A heavy machine head swings up 60° about a rear hinge, front edge rising. Behind it is a gap through which dropped screws could fall into the machine. They must be caught. Datum: the hinge axis and the machine's centre line.

The head's rear face is 30 ahead of the axis, from 33 below it to 25 above. A fixed cross tie has its front face 27 behind the axis, with M5 threads at ±314 on the axis height. The deck surface is 25 above the axis. Fixed hinge blocks begin at ±388.

Two hinge ears on the head, from ±338.5 to ±387.5, turn with a 25 radius round the axis. Flat cables cross from head to tie between 121.5 and 231.5 on each side, from 25 below the axis to 13 above. Expect a hand's push. 20 a year.

The guard needs a floor under the gap, a back against the tie and a lip at deck level, without touching a head that turns through it. One folded strip of 2 mm steel does this, 770 mm long: floor 54 mm with its front edge turned up, back 62 mm, lip 20 mm. Laser and press brake suit 20 a year.

The floor ends 3 mm behind the closed head. The lip's edge is √(7² + 25²) = 26 mm from the axis. The head's rear face never comes nearer than 30 mm, so it passes with 4 mm to spare.

Beyond ±328 mm the lip and upper back are cut away for the ears; floor and lower back remain, so screws are caught there too. Two windows of 114 × 42 mm with rounded corners, from 119.5 to 233.5 mm on each side, pass the cable stacks. Two M5 button screws hold the back to the tie.

One window of 600 mm for both stacks would leave the lip too weak for a hand's push. Above it the lip would be an angle of 20 × 10 mm, free over 600 mm. With its ends held fast, 150 N in the middle gives 150 × 600 / 8 = 11,250 N mm on a section modulus of 51 mm³, or 220 MPa; soft sheet steel may yield from 140 MPa. Over a window of 114 mm, even with the ends free to turn, the same push gives 150 × 114 / 4 = 4,275 N mm, or 84 MPa.

Once the head is up, a caught screw could roll off a bare front edge of the floor into the machine. So this edge is turned up to 10 mm, measured outside. It ends 27 mm below the axis, under ears and cables, and stays 3 mm behind the closed head.

The model, in OpenSCAD:

```openscad
// Hinge guard. Its lip is the narrow strip ahead of the deck cover, and its floor shuts the gap behind the head.

$fn = 96;
eps = 0.01;

T = 2;  // sheet, and its inside bend radius
CLEARANCE = 5.5;  // M5

HEAD_Y = [-455, 460];
HEAD_Z = 1000;
HEAD_FLOOR = 1040;
HEAD_TOP = 1058;
HEAD_AXIS = [0, 490, 1033];
COLUMN_X = 418;
COLUMN_W = 60;
COLUMN_IN = COLUMN_X - COLUMN_W / 2;
TIE_Y = [532, 706];
GUARD_X = 328;
GUARD_Y = TIE_Y[0] - 15;
GUARD_LIP = 20;
GUARD_EDGE = 10;  // height of the floor's upturned front edge, outside
TIE_WINDOW_X = [121.5, 231.5];  // ribbons, on each side
TIE_WINDOW_Z = [HEAD_Z + 8, HEAD_FLOOR + 6];

low = HEAD_Z - 2 * T;
front = HEAD_Y[1] + 3;
top = HEAD_TOP;

// A rectangle over two spans, with rounded corners.
module rect(us, vs, radius) {
    translate([us[0] + radius, vs[0] + radius])
        offset(r = radius)
            square([us[1] - us[0] - 2 * radius, vs[1] - vs[0] - 2 * radius]);
}

// The bent sheet in section, (y, z): upturned front edge, floor, back and lip.
module section() {
    difference() {
        rect([front, GUARD_Y], [low, top], 2 * T);
        rect([front + T, GUARD_Y - T], [low + T, top - T], T);
        // open above the floor's front edge, as far as the lip
        translate([front - eps, low + GUARD_EDGE])
            square([GUARD_Y - GUARD_LIP - front + eps, top - low]);
    }
}

module block(xs, ys, zs) {
    translate([xs[0], ys[0], zs[0]])
        cube([xs[1] - xs[0], ys[1] - ys[0], zs[1] - zs[0]]);
}

// Cuts an (x, z) outline through the back.
module through_back() {
    translate([0, GUARD_Y + eps, 0])
        rotate([90, 0, 0])
            linear_extrude(T + 2 * eps)
                children();
}

// Dimensioned in the machine's coordinates, then moved: the origin lies on the centre line,
// on the back's rear face, 27 behind the hinge axis and 33 below it. Y points to the rear, Z up.
translate([0, -GUARD_Y, -HEAD_Z])
difference() {
    translate([-(COLUMN_IN - 3), 0, 0])
        rotate([90, 0, 90])
            linear_extrude(2 * (COLUMN_IN - 3))
                section();

    // the hinge ears turn here
    for (s = [0, 1])
        mirror([s, 0, 0])
            block([GUARD_X, COLUMN_IN], [GUARD_Y - GUARD_LIP - eps, GUARD_Y + eps], [TIE_WINDOW_Z[0] - T, top + eps]);

    // ribbons; the back between the two windows carries the lip
    through_back()
        for (s = [0, 1])
            mirror([s, 0, 0])
                rect([TIE_WINDOW_X[0] - T, TIE_WINDOW_X[1] + T], [TIE_WINDOW_Z[0] - T, TIE_WINDOW_Z[1] + T], 5);

    // guard screws
    through_back()
        for (s = [-1, 1])
            translate([s * (GUARD_X - 14), HEAD_AXIS[2]])
                circle(d = CLEARANCE);
}
```
